- Four of these let people lift an empty 60 kg sprayer tank off its deck. Each takes 150 N.
- Datum: its hinge axis, horizontal, 5 mm out from the tank's flat wall.
- It turns in a curled sheet sleeve of 6.6 mm bore, 74 mm long, centred on the handle. The sleeve is about 10 mm across.
- It must hang flat against the wall by itself and swing up through 180 degrees.
- A rail passes 27 mm out from the wall, its top 67 mm below the axis.
- Used with gloves; wet with pesticide and wash water.
- 1600 a year.

A closed loop of wire is the simplest thing that hinges, hangs flat and fits a gloved hand. It is 6 mm wire, which turns freely in the 6.6 mm sleeve. Stainless 304 does not rust where the paint rubs off.

The loop is 94 mm wide and 45 mm deep between wire centres. That leaves 88 mm across for four fingers and about 37 mm below the sleeve. Spread over the palm, 150 N gives 150 x 94 / 8 / 21.2 mm³ = 83 MPa in the grip.

The two ends meet inside the sleeve with a 16 mm gap, so no weld is needed. Each end is held over 29 mm, enough to stop the loop from springing out. All four bends have the same 9 mm radius, so one bending tool makes the piece, and the wire lies within 8 mm of the wall.

The part in CadQuery (millimetres):

```python
"""Handle."""

import cadquery as cq

HANDLE_W = 94
HANDLE_DROP = 45
HANDLE_WIRE = 6
HANDLE_BEND = 9
d = HANDLE_WIRE
r = HANDLE_BEND
x = HANDLE_W / 2

path = (
    cq.Workplane("XZ")
    .moveTo(8, 0)
    .lineTo(x - r, 0)
    .tangentArcPoint((x, -r), relative=False)
    .lineTo(x, -HANDLE_DROP + r)
    .tangentArcPoint((x - r, -HANDLE_DROP), relative=False)
    .lineTo(-x + r, -HANDLE_DROP)
    .tangentArcPoint((-x, -HANDLE_DROP + r), relative=False)
    .lineTo(-x, -r)
    .tangentArcPoint((-x + r, 0), relative=False)
    .lineTo(-8, 0)
    .wire()
)

result = cq.Workplane("YZ", origin=(8, 0, 0)).circle(d / 2).sweep(path)
```
